- Splits and cools the arc that a fuse blade draws as it leaves its contact. Four are stacked in each of a switch's three poles, which makes 144,000 a year.
- Datum: the chamber's mouth and its centreline.
- Groove in the plastic chamber: 24.3 mm wide and 2.6 mm high at the mouth, tapering to 23.4 x 1.7 mm at its end, 46.2 mm in.
- Side notches: from 3.8 to 7.2 mm in, starting 11.7 mm from the centreline.
- The blade, 6 mm thick, sweeps through the plate's plane on the centreline, from the mouth to 34 mm in. It must not touch.
- The plate is pushed in from the mouth and must stay there without tools or further parts.
- It must attract the arc and stand brief, intense heat.

Only a magnetic metal draws the arc in, so the plate is steel: S355, 1.5 mm thick, blanked and zinc-plated. At this number a single flat blank without bends is the cheapest form.

It is a U, 23 mm wide and 42 mm long, open towards the mouth. The legs stand 18 mm apart at their tips and 13 mm near the root, which leaves at least 3.5 mm on each side of the blade. Beyond the blade's reach the throat narrows towards a 5 mm web, where the arc is led.

Barbs at the leg tips stand out 1.1 mm. Each leg springs in by about 0.5 mm on the way, then the barb snaps into its notch. The legs taper from 5 to 2.5 mm, so that the bending is spread along them and not concentrated at the root. The throat's corners are rounded at 3 mm.

The part in CadQuery (millimetres):

```python
"""Arc plate. x is measured from the chamber's centreline; the chamber's mouth lies at y = 39.8, and y grows inwards."""

import cadquery as cq

ARC_X = 11.5
ARC_IN = 44
ARC_END = 86
ARC_T = 1.5
ARC_BARB = 1.1


def both(side):
    """The whole of a symmetric outline, from its right side."""
    return [(-x, y) for x, y in reversed(side)] + list(side)


def make_arc_plate():
    """Pushed into its grooves until the barbs on its tapered legs spring into the chamber's side notches."""
    barb = [(ARC_X + ARC_BARB, ARC_IN), (ARC_X + ARC_BARB, ARC_IN + 1), (ARC_X, ARC_IN + 3.5)]
    return (
        cq.Workplane("XY")
        .workplane(offset=-ARC_T / 2)
        .polyline(both([(2.5, 81), (6.5, 76), (9, ARC_IN), *barb, (ARC_X, ARC_END)]))
        .close()
        .extrude(ARC_T)
        .edges("|Z")
        .filter(lambda e: abs(e.Center().x) < 7)
        .fillet(3)
        .edges("|Z")
        .filter(lambda e: abs(e.Center().x) > 8)
        .fillet(0.2)
    )


result = make_arc_plate()
```
